Close the sloping top of a motor's cable elbow. The elbow's face lies at 45° and measures about 61 × 44 mm, with its corners cut off. Take the centre of that face as datum.

Its opening is about 46 × 26 mm. Round it runs an O-ring groove, 56.2 × 32.4 mm over its outer edge, cut in the elbow. Two M3 threads, 8.5 mm deep, lie on the short centre line at 18.6 mm each side.

Below you, power leads loop up to 15 mm above the face; they must not be pinched. The joint has to keep out coolant splash and carry earth current through bare metal. A fitter removes the lid to reach the contacts. We make 3,000 motors a year, one lid each.

The lid is a hollow shell with a solid shelf on each side, a shape that is die cast in A380. Only its joint face is milled and its two holes drilled.

It stands 22.8 mm high, its land included, with a 2.6 mm top, which leaves over 20 mm inside for the leads. The ends lean in at 45°, so on the sloping elbow they come out vertical at the front and level on top.

The screws sit outside the O-ring and need no seal. Each bears on a shelf 8.8 mm up. Between the shelves the crest is 30.8 mm wide, which just clears the 5.6 mm heads. An M3 × 16 screw then has about 7 mm in the elbow's thread.

The lid meets the elbow on a land 0.8 mm high, set in 0.6 mm from the edge. Only this land is faced and kept free of paint; it closes over the O-ring and carries the earth. One end has a shallow round dimple.

The part in build123d (millimetres):

```python
"""Elbow lid. Its land stands on the elbow's face at z = -0.8, so the brief's datum is (0, 0, -0.8); x runs up the slope."""

from math import sqrt
from build123d import *

CLEAR = {3: 3.4, 4: 4.5, 6: 6.6}
ELBOW_W = 44
ELBOW_FACE_W = 28
FACET = 8.5
LID_L, LID_H, SHELF_H, CREST_W, LID_SCREWS, LID_WALL = 60, 22, 8, 30.8, 37.2, 2.6
LAND_H, LAND_INSET = 0.8, 0.6  # the lid stands on a bare land, which leaves its seam as a dark line
LID_MOUTH_L, LID_MOUTH_W = 50, 26.4
DIMPLE_R, DIMPLE_DEPTH, DIMPLE_H = 8, 0.5, 6
LID_HOLES = [(0, LID_SCREWS / 2), (0, -LID_SCREWS / 2)]
LID_FACET = FACET * sqrt(2)


def lid_level(h, width):
    """The lid's outline at z = h: the ends lean in at 45 degrees and take the facets along with them."""
    end, face = LID_L / 2 - h, ELBOW_FACE_W / 2
    back = (width / 2 - face) * LID_FACET / (ELBOW_W / 2 - face)
    half = [(end, face), (end - back, width / 2), (back - end, width / 2), (-end, face)]
    with BuildSketch(Plane.XY.offset(h)) as level:
        Polygon(*half, *[(x, -y) for x, y in half[::-1]], align=None)
    return level.sketch


def lid_room_level(h, length, width):
    with BuildSketch(Plane.XY.offset(h)) as level:
        RectangleRounded(length, width, 5 - h / 8)
    return level.sketch


def lid_outside(stock=0.0):
    with BuildPart() as crest:
        loft([lid_level(SHELF_H, CREST_W), lid_level(LID_H, CREST_W - 0.8)])
        fillet([e for e in crest.edges() if e.center().Z > SHELF_H + 1], 1.2)
    with BuildPart() as lid:
        loft([lid_level(0, ELBOW_W), lid_level(SHELF_H, ELBOW_W - 0.5)])
        add(crest.part)
        extrude(offset(lid_level(0, ELBOW_W), -LAND_INSET, mode=Mode.PRIVATE), LAND_H + stock, dir=(0, 0, -1))
        lift = (DIMPLE_R - DIMPLE_DEPTH) / sqrt(2)
        with Locations((LID_L / 2 - DIMPLE_H + lift, 0, DIMPLE_H + lift)):
            Sphere(DIMPLE_R, mode=Mode.SUBTRACT)
    return lid.part


def lid_room(stock=0.0):
    narrow = CREST_W - 2 * LID_WALL
    levels = [(h, LID_L - 2 * h - 2 * LID_WALL * sqrt(2), width) for h, width in ((SHELF_H - LID_WALL, narrow), (LID_H - LID_WALL, narrow - 1.2))]
    with BuildPart() as room:
        loft([lid_room_level(*level) for level in ((-LAND_H, LID_MOUTH_L, LID_MOUTH_W), *levels)], ruled=True)
        if stock:
            extrude(room.faces().sort_by(Axis.Z)[0], stock, dir=(0, 0, -1))
    return room.part


with BuildPart() as lid:
    add(lid_outside())
    add(lid_room(), mode=Mode.SUBTRACT)
    with Locations(*LID_HOLES):
        Hole(CLEAR[3] / 2, SHELF_H)

result = lid.part
```
